Wires pass through the middle of a robot joint inside a tube that turns with the joint's output, while the motor shaft spins round it at up to 3,030 rpm. Design that tube; 12,000 are needed a year.

Positions run along the axis from the outer face of the output flange's middle boss.

- Output flange: a 16.2 mm hole, 8 mm long. The tube must turn with it and can't be pushed too far in.
- Motor shaft: a 17.5 mm bore from 8.7 to 99.2 mm. It must never touch.
- Ball bearing, 15 mm bore and 4 mm wide, from 100.5 to 104.5 mm.
- Encoder hub: sits on the bearing up to 111.5 mm, with a 15 mm pilot and an M15 x 0.5 thread in its last 3.5 mm. The bearing's place sets the encoder's height.
- Inside: a 3.6 mm wire bundle that twists a full turn either way, and a plastic bush for a 13 mm hole at each end.

The tube has to be thin, straight and stiff over 112 mm, because the spinning shaft leaves it little room. I turn it from drawn 304 tube. Steel is about three times as stiff as aluminium at the same wall, and the bearing seat needs no coating.

The body is 16 mm across, which keeps 0.75 mm to the shaft all round, and the bore is 13 mm. At the flange end a 16.24 mm seat presses into the 16.2 mm hole, and an 18 mm head, 1 mm thick, stops it at the right depth.

At 100.5 mm the outside steps down to 14.99 mm. That shoulder is the stop for the bearing. The encoder hub screws down on the M15 thread and clamps the bearing's inner ring against it, so the encoder's height comes from one turned length. The wall is 1 mm here, less under the thread, which is enough since this end carries only the encoder and the bearing's drag.

The model, in OpenSCAD:

```openscad
/* Large wire tube. In the joint's frame the outer face of the output flange's boss lies at z = -69.9, and z runs toward the bearing. */

$fn = 96;

edge = 0.3;  // broken edge
close = 0.005;  // off the radius of a pilot that centres the gear or a bearing, H6/h6
gap = 0.5;  // between the two sides of a seam
end_plate = 9;
guide_z = 5.5;  // the wire tube's ball bearing in the rotor nut

// the wire tube's head, and its thread with the output hub
tube_end_head = 1;
tube_end_nut = 16.5;

mouth = 63.4;
gear_len = 34;  // size 25 hat gear
flange = 6;
web = 7;
stack = 22;
turns = 4;
under_turns = 1;  // room at the winding's ends
over_turns = 2;
tube_r = 7.5;
tube_body_r = 8;
nose_seal = 4;
tube_boss = 6;

gear_z = -mouth - gap + flange;  // output face of the gear
seat_z = gear_z + gear_len;  // where its brim lies on the web
web_z = seat_z + web;
stack_z = web_z + under_turns + turns;
deck_z = stack_z + stack + turns + over_turns + end_plate;  // top of the end plate
tube_z = gear_z - flange - tube_boss - tube_end_head;
tube_seat_r = tube_body_r + 0.1;

bore_r = tube_r - 1;
seat_r = tube_seat_r + 0.02;
head_r = ceil(tube_seat_r);
journal_r = tube_r - close;

neck = tube_z + tube_end_head;
floor_z = gear_z - nose_seal;
shoulder = deck_z + guide_z;
top = deck_z + tube_end_nut;

// Head, press seat in the output flange, body, and the journal of its bearing, threaded at the end.
module wire_tube_outline() {
    polygon([
        [bore_r, tube_z],
        [head_r, tube_z],
        [head_r, neck],
        [seat_r, neck],
        [seat_r, floor_z],
        [tube_body_r, floor_z + 0.5],
        [tube_body_r, shoulder],
        [journal_r, shoulder],
        [journal_r, top - edge],
        [journal_r - edge, top],
        [bore_r, top]
    ]);
}

rotate_extrude() wire_tube_outline();
```
